- Core of a micro servo, see-through blue: motor, sensor and board below, gears above. 500,000 a year; our presses fill thin walls only with easy-flowing plastic.
- Datum: middle of the servo's base, x toward the output. Covers meet it at z = 5 and 13, within 20.5 x 9.2 mm.
- Motor, x = -6: 6 x 10 mm, face at z = 11.3, nose 2.5 x 0.5; its 2.2 mm pinion enters from below with it.
- Pins: 0.8 mm at x = -2.8, foot at 11.7; 1.0 mm at x = 1.2, foot at 11.5.
- Potentiometer, x = 5.6: top at 11.0, bush 1.9 x 1.1, shaft 1.0; body 6.8 across, 5.9 over its flats and 2.6 high, with a tail back to x = 1.0.
- Axis spacing must hold to 0.02 mm.
- Gear undersides: 13.15 at x = 1.2 (wheel 6.67 across); 14.0 at x = 5.6, which carries the output's thrust.
- Board 10 x 6.7 x 0.8, centred at x = 2.8, underside at 5.0.
- Screws, 1.0 mm, pass at (8.9, -3.3) and (-8.9, 3.3). At (8.9, 3.3) and (-8.9, -3.3) both covers' 1.0 mm pegs enter by 1.5; crush ribs on the top cover's, 1.12 across, centre its bearings.
- Grip three 0.8 mm cores side by side on a floor at 0.9, in a 2.6 mm slot at the +x end.

One deck, 1.0 mm thick, carries every axis, so one tool sets the spacing. The motor's nose fits a 2.52 mm bore, the pins fit 0.81 and 1.01 mm seats, and the potentiometer's shaft runs in 1.02 mm. Its bush has looser room, because the shaft sets the centre.

The pin seats are blind, 1.3 and 1.6 mm deep, with bosses under the deck to give that depth. The pins slide in, since SAN doesn't bear wedging. SAN is clear and fills the 0.9 mm walls.

A boss up to z = 13.95 takes the output's thrust, and a 0.1 mm pad carries the lowest wheel. The boss's foot is cut away for that wheel.

Below, a partition and ribs cradle the motor. Other ribs stop 0.2 mm above the board. A tongue reaches down to z = 1.5, so the 0.8 mm cores are squeezed into 0.6 mm.

The part is injection moulded with its open end at the parting plane, and its walls have half a degree of draft.

CAD program (build123d, mm):

```python
"""Middle case."""

import math
from collections import namedtuple
from build123d import *

OUTPUT_X = 5.6
PIN_B_X = OUTPUT_X - 4.4
PIN_A_X = PIN_B_X - 4.0
MOTOR_X = PIN_A_X - 3.2
CASE_L, CASE_W, CORNER_R, WALL = 20, 8.75, 0.3, 0.9
DRAFT, INSIDE_R = 0.5, 0.25
LOWER_SEAM = 5
UPPER_SEAM = 13
INNER_L, INNER_W = CASE_L - 2 * WALL, CASE_W - 2 * WALL
CORNER_X, CORNER_Y, POST_R, POST_CORNER_R = 8.9, 3.3, 1.0, 0.7
SCREWS = [(CORNER_X, -CORNER_Y), (-CORNER_X, CORNER_Y)]
PEGS = [(CORNER_X, CORNER_Y), (-CORNER_X, -CORNER_Y)]
POST_HOLE_D = 1.1
PLAY = 0.02
PIN_PLAY = 0.01  # the pins slide into their seats and are shut in at both ends
SLIP = 0.05  # in seats that set no centre
FILM = 0.05
GAP = 0.2  # between pieces that must not touch or bind
LEAD_IN = 0.1
BOSS_B_D = 2.4
BOSS_A_D = 1.9
DECK_T, PAD_H, PAD_D = 1.0, 0.1, 1.8  # the deck, and the pad that the lowest wheel runs on
DECK_UNDER = UPPER_SEAM - DECK_T
WELL_D, WELL_DEPTH = 4.4, 0.2  # round the motor and the output, their depth
RIB_T, RIB_Y = 0.7, 3.0
BOARD_RIBS_X = (-0.4, 6.4)
KEY_RIB_X = 3.4
PARTITION_X, PARTITION_T = -2.7, 0.9
SEAT_D = 3.5  # of the motor and of the potentiometer
THRUST_D = 1.9  # boss that carries the third gear
CORE_D = 0.8  # one core of the lead
SLOT_W, PINCH = 2.6, 0.2  # the lead's slot, and how far the tongue squeezes it
Teeth = namedtuple("Teeth", "count module shift tip_d foot_d", defaults=[0])  # the root's round ends at foot_d, or at the base circle
SECOND_WHEEL = Teeth(44, 0.15, -0.95, 6.67, 6.21)
WHEEL_GAP = 0.15  # between wheels that overlap
SECOND_FACES = (0.7, 1.0)
SECOND_Z = UPPER_SEAM + PAD_H + FILM
THIRD_Z = SECOND_Z + SECOND_FACES[0] + WHEEL_GAP
PIN_A_D = 0.8
PIN_A_Z = 11.7
PIN_B_D = 1.0
PIN_B_Z = 11.5
MOTOR_D = 6
NOSE_D = 2.5
MOTOR_TOP = 11.3  # its face lies below the seat of the short pin
POT_TOP = 11
BUSH_D = 1.9
BUSH_H = 1.1
POT_SHAFT_D = 1.0
BOARD_L = 10
BOARD_T = 0.8
BOARD_X = 2.8
BOARD_Z = LOWER_SEAM
ON_BASE = (Align.CENTER, Align.CENTER, Align.MIN)


def level(z, x=0, y=0, toward=1):
    """A level sketch plane that faces up, or down."""
    return Plane((x, y, z), x_dir=(1, 0, 0), z_dir=(0, 0, toward))


def drafted(section, z0, z1, mode=Mode.ADD):
    """A section at z0, drawn out to z1 with the mould's draft."""
    with BuildPart() as prism:
        extrude(section, amount=z1 - z0, dir=(0, 0, 1))
        draft(prism.faces().filter_by(Plane.XY, reverse=True), level(z0, toward=z1 - z0), DRAFT)
    add(prism.part, mode=mode)


def boss(x, y, z0, z1, d, taper=DRAFT, mode=Mode.ADD):
    """A round boss or hole, d across at z0, that narrows toward z1."""
    length = abs(z1 - z0)
    with Locations(level(z0, x, y, z1 - z0)):
        if taper:
            Cone(d / 2, d / 2 - length * math.tan(math.radians(taper)), length, align=ON_BASE, mode=mode)
        else:
            Cylinder(d / 2, length, align=ON_BASE, mode=mode)


def rib(x, y, z0, z1, length, width, mode=Mode.ADD):
    """A rib or slot, length by width at z0, that narrows toward z1."""
    with BuildSketch(level(z0, x, y)) as section:
        Rectangle(length, width)
    drafted(section.sketch, z0, z1, mode)


def lead_in(x, y, z, d, toward, size=LEAD_IN):
    """A chamfer at the mouth of a hole that runs from z up (1) or down (-1)."""
    with Locations(level(z, x, y, toward)):
        Cone(d / 2 + size, d / 2 - size, 2 * size, align=ON_BASE, mode=Mode.SUBTRACT)


def case_block(z0, z1):
    with BuildSketch(level(z0)) as outline:
        RectangleRounded(CASE_L, CASE_W, CORNER_R)
    drafted(outline.sketch, z0, z1)


def room(mouth, floor):
    """Hollows a case part from its open side, and leaves a post in each corner."""
    with BuildSketch(level(mouth)) as outline:
        Rectangle(INNER_L, INNER_W)
        with GridLocations(CASE_L, CASE_W, 2, 2):
            Rectangle(CASE_L - 2 * (CORNER_X - POST_R), CASE_W - 2 * (CORNER_Y - POST_R), mode=Mode.SUBTRACT)
        by_reach = outline.vertices().sort_by(lambda v: abs(v.X) + abs(v.Y))
        fillet(by_reach[:4], POST_CORNER_R)
        fillet(by_reach[4:], CORNER_R)
    with BuildPart() as hollow:
        drafted(outline.sketch, mouth, floor)
        fillet(hollow.edges().filter_by_position(Axis.Z, floor - SLIP, floor + SLIP), INSIDE_R)
    add(hollow.part, mode=Mode.SUBTRACT)


def side_ribs(x, z0, z1):
    """A rib on each long wall."""
    depth = CASE_W / 2 - WALL / 2 - RIB_Y
    for side in (-1, 1):
        rib(x, side * (RIB_Y + depth / 2), z0, z1, RIB_T, depth)


with BuildPart() as case:
    case_block(LOWER_SEAM, UPPER_SEAM)
    room(LOWER_SEAM, DECK_UNDER)
    # Pocket of the board, with a lead-in; the ribs are its floor, and key the potentiometer
    with BuildSketch(level(BOARD_Z, BOARD_X)):
        Rectangle(BOARD_L + 2 * GAP, INNER_W + 2 * GAP)
    extrude(amount=2 * GAP, taper=45, mode=Mode.SUBTRACT)
    for x in (KEY_RIB_X, *BOARD_RIBS_X):
        side_ribs(x, DECK_UNDER, BOARD_Z + BOARD_T + GAP)
    # Bosses under the deck, and the cradle of the motor
    for x, z, d in ((MOTOR_X, MOTOR_TOP, SEAT_D), (PIN_A_X, MOTOR_TOP, BOSS_A_D), (PIN_B_X, POT_TOP, BOSS_B_D), (OUTPUT_X, POT_TOP, SEAT_D)):
        boss(x, 0, DECK_UNDER, z, d)
    rib(PARTITION_X, 0, DECK_UNDER, LOWER_SEAM, PARTITION_T, CASE_W - WALL)
    side_ribs(MOTOR_X, DECK_UNDER, LOWER_SEAM)
    boss(MOTOR_X, 0, LOWER_SEAM, MOTOR_TOP, MOTOR_D + 0.16, mode=Mode.SUBTRACT)
    # Deck: wells, the thrust boss of the output axis, whose foot is eased for the second wheel, and the pad of the second gear
    for x in (MOTOR_X, OUTPUT_X):
        boss(x, 0, UPPER_SEAM, UPPER_SEAM - WELL_DEPTH, WELL_D, taper=30, mode=Mode.SUBTRACT)
    boss(OUTPUT_X, 0, UPPER_SEAM - WELL_DEPTH, THIRD_Z - GAP, SEAT_D)
    boss(PIN_B_X, 0, THIRD_Z, UPPER_SEAM, SECOND_WHEEL.tip_d + 2 * WHEEL_GAP, mode=Mode.SUBTRACT)
    boss(OUTPUT_X, 0, UPPER_SEAM - WELL_DEPTH, THIRD_Z - FILM, THRUST_D)
    boss(PIN_B_X, 0, UPPER_SEAM, UPPER_SEAM + PAD_H, PAD_D, taper=30)
    # The deck sets all four centres. The potentiometer's shaft runs in the thrust boss, and its bush is glued where that puts it
    bush_top = POT_TOP + BUSH_H + LEAD_IN
    for x, mouth, end, d in ((MOTOR_X, MOTOR_TOP, UPPER_SEAM, NOSE_D + PLAY), (OUTPUT_X, POT_TOP, bush_top, BUSH_D + SLIP), (OUTPUT_X, bush_top, THIRD_Z, POT_SHAFT_D + PLAY),
                             (PIN_A_X, UPPER_SEAM, PIN_A_Z, PIN_A_D + PIN_PLAY), (PIN_B_X, UPPER_SEAM + PAD_H, PIN_B_Z, PIN_B_D + PIN_PLAY)):
        boss(x, 0, mouth, end, d, taper=0, mode=Mode.SUBTRACT)
        lead_in(x, 0, mouth, d, end - mouth)
    # Tongue that pinches the lead
    rib((CASE_L - WALL) / 2, 0, LOWER_SEAM, WALL + CORE_D - PINCH, WALL, SLOT_W - GAP)
    for x, y in SCREWS + PEGS:
        boss(x, y, LOWER_SEAM, UPPER_SEAM, POST_HOLE_D, taper=0, mode=Mode.SUBTRACT)

result = case.part
```
